Design the piece that joins a fixed wheel shaft to the end of an axle tube. Datum: the tube's end face, on its axis.

The tube is 55 mm outside and 49 inside, with 8.2 mm radial holes on one side, 8 and 22 mm in from the end. The shaft is 17 mm, of stainless steel, and ends 30 mm inside the tube. It has a flat, 7 mm from the axis, from 3 to 27 mm inside. A 12 mm cable plug must pass through on the axis. The turning hub begins 12 mm outside the tube's end.

Worst case, the robot's whole 441 N stands on this wheel, 54 mm outside the tube's end. The motor's reaction is 12 N m. The joint sees rain and salt, and the shaft must come out for service. 240 a year.

Everything here is round and coaxial, so I turn it from 6061-T6 bar. The tail is 48.75 mm, a bonding fit in the tube, and goes in 34 mm to a 55 mm collar. The nose tapers to 40 mm and stops 10 mm outside, 2 short of the hub.

The shaft sits in a 17.03 mm bore 40 mm long and stops on a step with a 14 mm hole, which passes the cable plug. The wheel load acts 64 mm from the bore's middle: 441 x 64 = 28 N m. Over 40 mm that presses the bore's edge with about 7 MPa, which is little for this alloy.

Left dry, the 0.03 mm gap round the shaft would draw in salt water. There the stainless steel would corrode the aluminium, and the shaft would seize. So I have the bore coated with waterproof grease before the shaft goes in, and again at each service. The first coat waits until the plug is bonded into the tube, because grease would spoil the bond.

Two M8 threads line up with the tube's holes. Their set screws bear on the shaft's flat and also key the plug to the tube. Five blind holes, 10 mm wide and 32 deep, take out 34 g. They leave the screws' side solid and almost 3 mm of wall on both sides.

The model, in CadQuery:

```python
"""Axle plug. z runs outward along the axis from the wheel's middle, so the tube's end face lies at z = -54."""

import math
import cadquery as cq


def polar(radius, angle):
    return radius * math.cos(math.radians(angle)), radius * math.sin(math.radians(angle))


TRACK = 524
TUBE_D, TUBE_L = 55, 416
TUBE_WALL = 3
INNER_BEARING = (17, 35, 10)
SHAFT_END = -84
PLUG_FACE, PLUG_NOSE_D, PLUG_END = -44, 40, -88
SET_SCREW_Z = (-62, -76)
PLUG_HOLES, PLUG_HOLE_D, PLUG_HOLE_DEPTH = [polar(16.5, a) for a in range(150, 391, 60)], 10, 32  # for lightness


def turned(profile):
    """Revolves (diameter, z) corners about Z."""
    return cq.Workplane("XZ").polyline([(d / 2, z) for d, z in profile]).close().revolve(360, (0, 0, 0), (0, 1, 0))


PLUG_SHOULDER = (TUBE_L - TRACK) / 2
PLUG_D = TUBE_D - 2 * TUBE_WALL - 0.25
PLUG_TAIL = [(PLUG_D - 2, PLUG_END), (PLUG_D, PLUG_END + 1), (PLUG_D, PLUG_SHOULDER), (TUBE_D, PLUG_SHOULDER)]
PLUG_NOSE = [(PLUG_NOSE_D, PLUG_FACE), (TUBE_D, PLUG_SHOULDER + 2)]
PLUG_BORE = [(INNER_BEARING[0] + 1.4, PLUG_FACE), (INNER_BEARING[0] + 0.03, PLUG_FACE - 0.7), (INNER_BEARING[0] + 0.03, SHAFT_END), (14, SHAFT_END)]  # coated with waterproof grease, so that the shaft doesn't seize


def make_axle_plug():
    plug = turned(PLUG_TAIL + PLUG_NOSE[::-1] + PLUG_BORE + [(14, PLUG_END)])
    set_screws = cq.Workplane("ZX").pushPoints([(z, 0) for z in SET_SCREW_Z]).circle(8 / 2).extrude(TUBE_D)
    holes = (
        cq.Workplane("XY", origin=(0, 0, PLUG_END))
        .pushPoints(PLUG_HOLES)
        .circle(PLUG_HOLE_D / 2)
        .extrude(PLUG_HOLE_DEPTH)
    )
    return plug.cut(set_screws).cut(holes)


result = make_axle_plug()
```
